A small unmanned survey boat has two narrow hulls. This part closes the top of the starboard hull, sheds water, and leaves room for a battery hatch.

Datum: hull centre line, mid-length, at the rim; starboard is outboard.

- Hull rim: 202 mm wide outside at mid-length, sides curved to a 6,500 mm radius, rounded bow 588 mm forward. The sides below lean inward 1.5 degrees.
- Hatch: 706 mm long, centred at mid-length, from 12 mm outboard of the centre line to the hull's side and down over it. It needs a 3 mm seam.
- A coaming, bonded under the deck round the hatch by a flange 12 mm wide, carries the cut edge. Along the inboard edge the flange lies 12 mm back, since the hatch's tongue hooks 11 mm under that edge.
- A separate stern panel starts 469 mm aft.
- A fender 22 mm high, centred 9 mm below the rim, covers the joint outboard and round the bow; inboard it ends 262 mm forward.
- Sun, salt water, -10 to 40 °C; a hand's push and knocks through the fender.
- 20 a year, and 20 of the opposite hand.

The joint must keep water out along about a metre and a half of rim, so the deck laps over the hull instead of butting on it. Its lip reaches 18 mm below the rim, and the fender, where there is one, hides the lower edge. The gap for adhesive is 0.2 mm at the rim and opens to about 1.1 mm at the lip's edge, because lip and hull lean apart.

At 40 decks a year of both hands, sheet forming in a hollow tool fits. ASA stands the sun. The untrimmed form is symmetrical, so one tool makes both hands and the router decides which. The lip's 1.5 degree lean lets the piece leave the tool. But a hollow tool shapes only the outside. The inside can stray by 1 mm, so a thick lip would overlap the hull by 0.8 mm at the rim, and the deck would not seat. So the deck lies upside down in a nest that holds its outside true, and the router skims the lip's inside to the drawn 2.8 mm wall, from the lower edge to 20 mm up. Along 12 mm beside each end of the hatch it goes on up to the crown, since the coaming's flange stands only 0.5 mm inside the side wall there. Where the wall comes out thin, the cutter takes nothing, and a gap-filling adhesive makes up as much as 1 mm more.

The top is crowned to a 400 mm radius, which drains it and stiffens a 3 mm wall. Toward the bow it falls away on an 1,800 mm radius. The router opens everything outboard of 9 mm from the centre line over 712 mm, lip included, since the hatch wraps down the side. The deck ends 467 mm aft, 2 mm short of the panel.

The model, in CadQuery:

```python
"""Deck starboard. The origin is on the hull's centre line at mid-length, 82 mm below the rim; the bow points to -y, and outboard is -x.
It is drawn as the port deck, and mirrored at the end."""

import cadquery as cq
from math import acos, asin, cos, pi, radians, sin, tan

PAST = 130
SKIN = 3
LIP_PLAY = 0.2  # the lip's inside is the form's free side, and is skimmed to SKIN - LIP_PLAY to pass over the hull
HALF_BEAM, STERN_Y, STERN_R = 104, 600, 14
SIDE_R, SIDE_END, SHOULDER_R, NOSE_R = 6500, 375, 400, 28
RIM_Z, LIP_Z, DRAFT = 82, 64, 1.5
CROWN_Z, CROWN_R, SHEER_Y, SHEER_R, DECK_EDGE_R = 110, 400, -390, 1800, 4
SEAM = 3
HATCH_X = 12
HATCH_Y = 353
HATCH_R = 3
PANEL_Y = 469

SIDE_TURN = asin(SIDE_END / SIDE_R)


def plan(grow, z):
    """The deck's outline, grown all round."""
    ray = lambda a: cq.Vector(cos(a), sin(a), 0)
    side = cq.Vector(HALF_BEAM - SIDE_R, 0, 0)
    shoulder = side + ray(-SIDE_TURN) * (SIDE_R - SHOULDER_R)
    nose_turn = acos(-shoulder.x / (SHOULDER_R - NOSE_R))
    nose = shoulder + ray(-nose_turn) * (SHOULDER_R - NOSE_R)
    quarter = side + ray(SIDE_TURN) * (SIDE_R - STERN_R)
    corner = cq.Vector(quarter.x - (STERN_Y - STERN_R - quarter.y) * tan(SIDE_TURN), STERN_Y - STERN_R, 0)
    a, b, c = [[centre + ray(t) * (r + grow) for t in (p, (p + q) / 2, q)] for centre, r, p, q in
               ((shoulder, SHOULDER_R, -nose_turn, -SIDE_TURN), (side, SIDE_R, -SIDE_TURN, SIDE_TURN), (corner, STERN_R, SIDE_TURN, pi / 2))]
    across = lambda p: (-p.x, p.y)
    return (
        cq.Workplane("XY", origin=(0, 0, z))
        .moveTo(*across(a[0]))
        .threePointArc((0, nose.y - NOSE_R - grow), (a[0].x, a[0].y))
        .threePointArc((a[1].x, a[1].y), (a[2].x, a[2].y))
        .threePointArc((b[1].x, b[1].y), (b[2].x, b[2].y))
        .lineTo(c[0].x, c[0].y)
        .threePointArc((c[1].x, c[1].y), (c[2].x, c[2].y))
        .lineTo(*across(c[2]))
        .threePointArc(across(c[1]), across(c[0]))
        .lineTo(*across(b[2]))
        .threePointArc(across(b[1]), across(b[0]))
        .threePointArc(across(a[1]), across(a[0]))
        .close()
        .val()
    )


def topsides(inset, lean, z0, z1):
    """The outline carried up and down from the rim; a negative lean, as here, narrows it upward and widens it downward."""
    return cq.Solid.makeLoft([plan((z - RIM_Z) * tan(radians(lean)) - inset, z) for z in (z0, z1)], True)


def crown(inset):
    """All that lies under the cambered deck, which falls toward the bow."""
    r, half = CROWN_R - inset, PAST
    top, edge = CROWN_Z - inset, CROWN_Z - CROWN_R + (r * r - half * half) ** 0.5
    return (
        cq.Workplane("XZ", origin=(0, SHEER_Y, 0))
        .moveTo(-half, edge)
        .threePointArc((0, top), (half, edge))
        .lineTo(half, -20)
        .lineTo(-half, -20)
        .close()
        .extrude(-1020)
        .faces("<Y")
        .wires()
        .toPending()
        .revolve(9, (0, CROWN_Z - SHEER_R), (1, CROWN_Z - SHEER_R))
    )


def deck_body(inset, lean, bottom, play=0):
    body = cq.Workplane(obj=topsides(inset - play, lean, bottom, CROWN_Z + 5)).intersect(crown(inset))
    # the deck's edge all round, without the line across the deck where the sheer begins
    return (
        body.edges()
        .filter(lambda e: e.BoundingBox().zmin > RIM_Z and abs(e.Center().y - SHEER_Y) > 1)
        .fillet(DECK_EDGE_R - inset)
    )


def hatch_top(gap):
    """The hatch seen from above, grown by the seam's gap, and carried up through the deck."""
    return (
        cq.Workplane("XY", origin=(HATCH_X + 75, 0, 0))
        .rect(150 + 2 * gap, 2 * (HATCH_Y + gap))
        .extrude(PAST)
        .edges("|Z")
        .fillet(HATCH_R + gap)
    )


def deck_room():
    return deck_body(SKIN, -DRAFT, LIP_Z - 5, play=LIP_PLAY)


def make_deck_port():
    astern = cq.Workplane("XY", origin=(0, PANEL_Y - 2, 0)).box(2 * PAST, 200, PAST, centered=(True, False, False))
    return deck_body(0, -DRAFT, LIP_Z).cut(deck_room()).cut(astern).cut(hatch_top(SEAM))


result = make_deck_port().mirror("YZ")
```
